In a surge protector's terminal, this part is drawn up by an M5 screw and presses a wire of 2.5 to 35 mm² against the underside of a fixed copper tongue, 8.4 mm wide and 2.8 mm thick. Measured from that underside and the screw's axis, the wire mouth is 9 mm wide and reaches 8.7 mm down, supports for the open position lie 10.7 mm down, and the screw's tip stands 3.0 mm up. A copper saddle straddles the part, with legs 4.95 mm either side of the axis along the wire, its underside 15.7 mm up and inside corners of 1.45 mm radius; guide ribs stand 6.7 mm either side across the wire. A wire must not slip beneath the raised part, and a pocket 6.5 mm wide, 3.75 to 6.25 mm from the axis toward the entry and 15.5 mm deep, is free for that purpose. The screw pulls with 4.5 kN; 120,000 are needed a year.

The part has to surround the tongue, carry a thread and shut almost completely. I fold it from 2 mm DC01 strip in a progressive die, which suits 120,000 a year, then tap, case-harden and zinc-plate it.

Inside it is 9 mm wide and 11.8 mm high: 8.7 for the wire, 2.8 for the tongue and 0.3 of play. Two lapped lips, one from each wall, give 4 mm of M5 thread.

It rises 8.4 mm, until its 1 mm floor corners meet the tongue's edges with 0.3 mm left. The upper lip is 8 mm long, not 9, so that it clears the saddle's bends.

An apron 5.8 mm wide hangs from the floor into the pocket. It follows the rising cage and leaves at most 1.8 mm of the entry open beneath it. A solid 2.5 mm² wire, 1.78 mm across, can just slip in there when the cage is fully shut, so the fitter must open it first. A notch beside it frees its bend and leaves 7.3 mm of wall: 2,250 / (7.3 x 2) = 154 MPa in tension. Bending of the floor needs a torque test.

The part in build123d (millimetres):

```python
"""Clamp cage. Its origin is on the screw's axis at the top of the floor, 8.7 below the tongue's underside when open; z is up, y toward the entry.

TERMINAL_X and WIRE_Z place that origin in the whole arrester, where APRON_X and APRON_Z are measured too."""

from build123d import *

CUT = Mode.SUBTRACT
SIDES = (-1, 1)
DRAFT = 0.5
TERMINAL_X = 34.5
WIRE_Z = 13
CAGE_T, CAGE_W, CAGE_L, CAGE_H = 2, 9, 9, 11.8  # width and height inside
CAGE_R = 1
CAGE_FLOOR_R = 1
CAGE_LIP_L = 8  # the upper lip rises between the saddle's bends, so that the cage shuts on the thinnest wire
APRON_W, APRON_Z, APRON_ROOT = 5.8, 6.4, 3  # shuts the entry under the rising cage
APRON_X = TERMINAL_X + APRON_ROOT + CAGE_R
M5 = 5
_c, _t = (CAGE_W + CAGE_T) / 2, CAGE_T / 2
CAGE_LINE = [(_c, CAGE_H + 3 * _t + 0.04), (-_c, CAGE_H + 3 * _t + 0.04), (-_c, -_t), (_c, -_t), (_c, CAGE_H + _t), (CAGE_R - CAGE_W / 2, CAGE_H + _t)]
CAGE_RADII = [CAGE_R, CAGE_FLOOR_R, CAGE_FLOOR_R, CAGE_R]
APRON_LINE = [(0, -_t), (APRON_X - TERMINAL_X + _t, -_t), (APRON_X - TERMINAL_X + _t, APRON_Z - WIRE_Z)]


def drafted(sketch, length, taper=DRAFT, mode=Mode.ADD):
    """A sketch extruded along its normal, narrowing by the draft angle."""
    plane = Plane(sketch.face())
    solid = Solid.extrude(sketch.face(), plane.z_dir * length)
    walls = [f for f in solid.faces() if abs(f.normal_at().dot(plane.z_dir)) < 0.5]
    add(solid.draft(walls, plane, taper) if taper else solid, mode=mode)


def block(x, y, z, along=2, taper=DRAFT, mode=Mode.ADD):
    """A box between limits, drafted from the first limit to the second on the axis `along`."""
    spans = (x, y, z)
    start, end = spans[along]
    origin = [start if k == along else sum(span) / 2 for k, span in enumerate(spans)]
    u, v = spans[(along + 1) % 3], spans[(along + 2) % 3]
    axes = [Vector(1, 0, 0), Vector(0, 1, 0), Vector(0, 0, 1)]
    with BuildSketch(Plane(origin, x_dir=axes[(along + 1) % 3], z_dir=axes[along] * (end - start))) as root:
        Rectangle(abs(u[1] - u[0]), abs(v[1] - v[0]))
    drafted(root.sketch, abs(end - start), taper, mode)


def box(x, y, z, mode=Mode.ADD):
    block(x, y, z, taper=0, mode=mode)


def peg(start, way, d, length, taper=DRAFT, mode=Mode.ADD):
    with BuildSketch(Plane(start, z_dir=way)) as root:
        Circle(d / 2)
    drafted(root.sketch, length, taper, mode)


def both(half):
    return -half, half


def outline(points, mode=Mode.ADD):
    """A polygon that faces up, whichever way round its points run."""
    area = sum(a[0] * b[1] - b[0] * a[1] for a, b in zip(points, points[1:] + points[:1]))
    Polygon(*(points if area > 0 else points[::-1]), align=None, mode=mode)


def prism_y(points, y, mode=Mode.ADD):
    """An outline in x and z, between two values of y."""
    with BuildSketch(Plane.XZ.offset(-y[0])) as side:
        outline(points)
    extrude(side.sketch, y[0] - y[1], mode=mode)


def strip(line, thickness, radius, width, plane=Plane.XZ):
    """A bent strip along its middle line, with one inside radius or one for each bend."""
    radii = radius if isinstance(radius, list) else [radius] * (len(line) - 2)
    with BuildSketch(plane) as side:
        with BuildLine():
            FilletPolyline(*line, radius=[r + thickness / 2 for r in radii])
        trace(line_width=thickness)
    extrude(side.sketch, width / 2, both=True)


CAGE_NOTCH = (APRON_ROOT - 0.2, CAGE_FLOOR_R + 0.5)  # frees the apron's bend: edge, height

wall, lap = -CAGE_W / 2, CAGE_H + CAGE_T + 0.02
with BuildPart() as cage:
    strip(CAGE_LINE, CAGE_T, CAGE_RADII, CAGE_L)
    for s in SIDES:
        prism_y([(wall, lap), (CAGE_W, lap), (CAGE_W, lap + 3), (wall - 3, lap + 3)], (s * CAGE_LIP_L / 2, s * CAGE_L), CUT)
    box(both(CAGE_W), (CAGE_NOTCH[0], CAGE_L), (-CAGE_T, CAGE_NOTCH[1]), CUT)
    strip(APRON_LINE, CAGE_T, CAGE_R, APRON_W, Plane.YZ)
    peg((0, 0, CAGE_H / 2), (0, 0, 1), M5, CAGE_H, taper=0, mode=CUT)

result = cage.part
```
